This plate is the floor of a robot's body; 100 are needed a year. In mm from the robot's centre, with y to the rear, it rests on 20 mm spacers with M8 bolts at (±180, ±100) and carries 20 mm posts with M8 screws at (±152, ±152), of which each rear one presses with up to 400 N. A tank with 16 kg of liquid stands on it, and its drain elbow, 18 mm wide, hangs through at (-110, 122) and points 27 mm to the rear. Above the elbow, a flange 30 mm wide and 3 mm thick stands out from the tank's underside. A cable sleeve with a 40 mm neck passes at (0, 188), sealed on the underside. A drain cock hangs on 3.5 mm screws at (-127.5, 207) and (-92.5, 207). Eight 6 mm pegs locate the body shells, 14 mm inside their walls, which enclose about 422 x 452 mm. Leaks must leave at one place; a foam kerb 6 mm high, 333 x 380 mm inside and bulging round the sleeve, is stuck to the plate round the tank.

The posts stand 59 mm from the nearest support, so the plate works in bending. From a post's axis to the spacer's edge is 49 mm: 400 x 49 = 19.6 N m, which on a strip about 70 mm wide and 3 mm thick gives 187 MPa. Mild steel S235 holds that; a 2 mm plate would see 420 MPa and yield.

Everything else is outline and holes, so the plate is laser-cut flat and powder coated against spills. The laser leaves its edges sharp, and a hand reaches them from below: an edge-rounding machine breaks them by 0.3 mm on both faces, round the holes too, before the plate is coated. The powder also holds better on a broken edge. The program notes this break but leaves it undrawn. Its edge stays 2.5 mm inside the shells, so that the pegs locate them and not the edge. The peg holes are 6.6 mm, which leaves some play for setting the shells.

The elbow comes down through a slot 36 x 54 mm, long enough for its rearward arm and wide enough for the tank's flange, which lies in it with 3 mm to spare on each side. The same slot is the outlet for leaks: the kerb keeps them from the peg holes and the plate's edge, and within it the other holes are covered by the posts or sealed at the sleeve. The sleeve's hole is only 0.4 mm larger than its neck, which leaves a flat face round it for the seal. With the hole's edge broken, that face starts 0.5 mm from the neck; a ring of 2 mm cord bears on it 1 mm from the neck.

CAD program (build123d, mm):

```python
"""Body floor."""

import math
from functools import cache
from build123d import *

WALL = 3
BOND = 0.2
RING_POINTS = 72
BODY_Z = 300
CORE_TOP = 1065
JACKET = ((BODY_Z, 214, -230, 228, 4.6), (1000, 192, -202, 202, 3.9))
CORE = ((530, 191, -209, 190, 3.5), (CORE_TOP, 166, -168, 158, 3.3))
COLLAR = [(0, 457, 530), (15, 464, 537), (30, 505, 568), (45, 612, 655), (60, 732, 765), (75, 832, 860), (90, 918, 941), (102, 980, 996), (112, 1000, 1012), (180, 1000, 1012)]
EASE = 4
CLEAR = {3: 3.4, 4: 4.5, 5: 5.5, 6: 6.6, 8: 9}
TAPPING_CLEAR = 3.9


def both(x, y):
    """A place and its mirror image across the robot."""
    return [(-x, y), (x, y)]


def corners(x, y, about=(0, 0)):
    return [(about[0] + i * x, about[1] + j * y) for j in (-1, 1) for i in (-1, 1)]


BASE_POSTS = corners(180, 100)
SLEEVE_AT = (0, 188)
SLEEVE_SPIGOT = 40
SLEEVE_HOLE = SLEEVE_SPIGOT + 0.4
FOOT_PEG = 14
BODY_FLOOR_T = 3
TANK_Z = BODY_Z + BODY_FLOOR_T
TANK_POSTS = corners(152, 152)
FOOT_H = 20
PEG_D = 6
SUMP_AT = (-110, 122)
COCK_Y = 238
COCK_EARS = both(17.5, -31)
COCK_SCREWS, DRAIN_SLOT_W, DRAIN_SLOT_RUN = [(SUMP_AT[0] + x, COCK_Y + y) for x, y in COCK_EARS], 36, 18


def holes(d, places):
    with Locations(*places):
        Circle(d / 2, mode=Mode.SUBTRACT)


ANGLES = [(90 - 360 * k / RING_POINTS) % 360 - 180 for k in range(RING_POINTS)]  # from the front; a ring starts on the left flank


def read(rows, x, column=1):
    """A smooth curve through a table's rows, level at both ends."""
    xs, ys = [r[0] for r in rows], [r[column] for r in rows]
    rates = [(d - c) / (b - a) for a, b, c, d in zip(xs, xs[1:], ys, ys[1:])]
    slopes = [0, *(2 * p * q / (p + q) if p * q > 0 else 0 for p, q in zip(rates, rates[1:])), 0]
    k = max(i for i in range(len(xs) - 1) if xs[i] <= x)
    h = xs[k + 1] - xs[k]
    t = (x - xs[k]) / h
    return (1 + 2 * t) * (1 - t) ** 2 * ys[k] + t * (1 - t) ** 2 * h * slopes[k] + t * t * (3 - 2 * t) * ys[k + 1] + t * t * (t - 1) * h * slopes[k + 1]


def on_section(section, angle, inside=0):
    z, half, front, rear, n = section
    s, c = math.sin(math.radians(angle)), math.cos(math.radians(angle))
    r = (abs(s) ** n + abs(c) ** n) ** (-1 / n)
    return Vector((half - inside) * r * s, (front + rear) / 2 - ((rear - front) / 2 - inside) * r * c, z)


def at_height(p, q, z):
    return p + (q - p) * ((z - p.Z) / (q.Z - p.Z))


def ring(wall, height, inside=0):
    """Points round a wall, at one height or at a height that follows the angle from the front."""
    return [at_height(*(on_section(s, a, inside) for s in wall), height(abs(a)) if callable(height) else height) for a in ANGLES]


def ring_edges(points):
    """A ring as a front and a rear half that run into each other smoothly."""
    half = RING_POINTS // 2
    at = lambda k: points[k % RING_POINTS]
    heading = lambda k: ((at(k + 1) - at(k - 1)) * 8 - (at(k + 2) - at(k - 2))) * (half / 12)
    steps = [k / half for k in range(half + 1)]
    return [
        Edge.make_spline([at(k) for k in range(start, start + half + 1)], [heading(start), heading(start + half)], parameters=steps, scale=False)
        for start in (0, half)
    ]


def skin(rings):
    """The solid within ruled faces from ring to ring."""
    edges = [ring_edges(r) for r in rings]
    sides = [Face.make_surface_from_curves(a, b) for lower, upper in zip(edges, edges[1:]) for a, b in zip(lower, upper)]
    return Solid(Shell([Face(Wire(edges[0])), *sides, Face(Wire(edges[-1]))])).fix()


def inset(rings, depth):
    """The rings of a skin that lies depth further in, mitred at each crease."""
    moved = []
    for i, points in enumerate(rings):
        strips = list(zip(rings[max(i - 1, 0) : i + 1], rings[max(i, 1) : i + 2]))
        row = []
        for k, p in enumerate(points):
            along = points[(k + 1) % RING_POINTS] - points[k - 1]
            normals = [along.cross(b[k] - a[k]).normalized() for a, b in strips]
            way = normals[0] + normals[1] if len(normals) == 2 else Vector(normals[0].X, normals[0].Y, 0)
            row.append(p + way * (depth / way.dot(normals[0])))
        moved.append(row)
    return moved


def eased(crease, toward):
    """A ring a little way off a crease."""
    return [p + (q - p).normalized() * EASE for p, q in zip(crease, toward)]


def body_rings(past=0):
    foot, outer = ring(JACKET, BODY_Z - past), ring(JACKET, lambda a: read(COLLAR, a, 1))
    inner, top = ring(CORE, lambda a: read(COLLAR, a, 2)), ring(CORE, CORE_TOP + past)
    return [foot, eased(outer, foot), eased(outer, inner), eased(inner, outer), eased(inner, top), top]


@cache
def body_room(depth):
    """All that lies deeper than depth under the body's skin; it runs on past both ends."""
    return skin(inset(body_rings(50), depth))


def on_skin(room, start, way):
    """Where a ray from inside leaves a room: the point and the outward normal."""
    point, normal = max(room.find_intersection_points(Axis(start, way)), key=lambda hit: hit[0].dot(Vector(way)))
    return point, normal * math.copysign(1, normal.dot(Vector(way)))


def bonded(room, start, way, seat, bond=BOND):
    """A block bonded to the inside of a wall: it stands upright on the height seat, its x axis points into the wall."""
    point, normal = on_skin(room, start, way)
    out = Vector(normal.X, normal.Y, 0).normalized()
    return Location(Plane(Vector(point.X, point.Y, seat) - out * bond, x_dir=out, z_dir=(0, 0, 1)))


def round_the_body(z, seat):
    """Two places each on the front shell, the left and right side panel and the rear shell."""
    rays = [((x, 0, z), (0, -1, 0)) for x in (-70, 70)] + [((0, y, z), (x, 0, 0)) for x in (-1, 1) for y in (-55, 45)] + [((x, 0, z), (0, 1, 0)) for x in (-70, 70)]
    return [bonded(body_room(WALL), *ray, seat) for ray in rays]


@cache
def shell_feet():
    return round_the_body(TANK_Z + FOOT_H / 2, TANK_Z)


def behind(places, depth):
    """Where the screws or pegs of bonded blocks meet their plate."""
    return [tuple((place * Pos(-depth, 0, 0)).position)[:2] for place in places]


def arc_outline(points):
    """A plate's outline as arcs through a ring's points."""
    flat = [Vector(p.X, p.Y) for p in points[::2]]
    return Face(Wire([Edge.make_three_point_arc(flat[k], flat[k + 1], flat[(k + 2) % len(flat)]) for k in range(0, len(flat), 2)]))


with BuildPart() as plate:
    with BuildSketch():
        add(arc_outline(ring(JACKET, TANK_Z, WALL + 2.5)))
        holes(CLEAR[8], BASE_POSTS + TANK_POSTS)
        holes(PEG_D + 0.6, behind(shell_feet(), FOOT_PEG))
        holes(SLEEVE_HOLE, [SLEEVE_AT])
        holes(TAPPING_CLEAR, COCK_SCREWS)
        with Locations((SUMP_AT[0], SUMP_AT[1] + DRAIN_SLOT_RUN / 2)):  # the drain's elbow comes down through here, and so do leaks
            SlotCenterToCenter(DRAIN_SLOT_RUN, DRAIN_SLOT_W, rotation=90, mode=Mode.SUBTRACT)
    extrude(amount=BODY_FLOOR_T)  # all edges, the holes' too, are broken by 0.3 before coating; this is left undrawn

result = plate.part
```
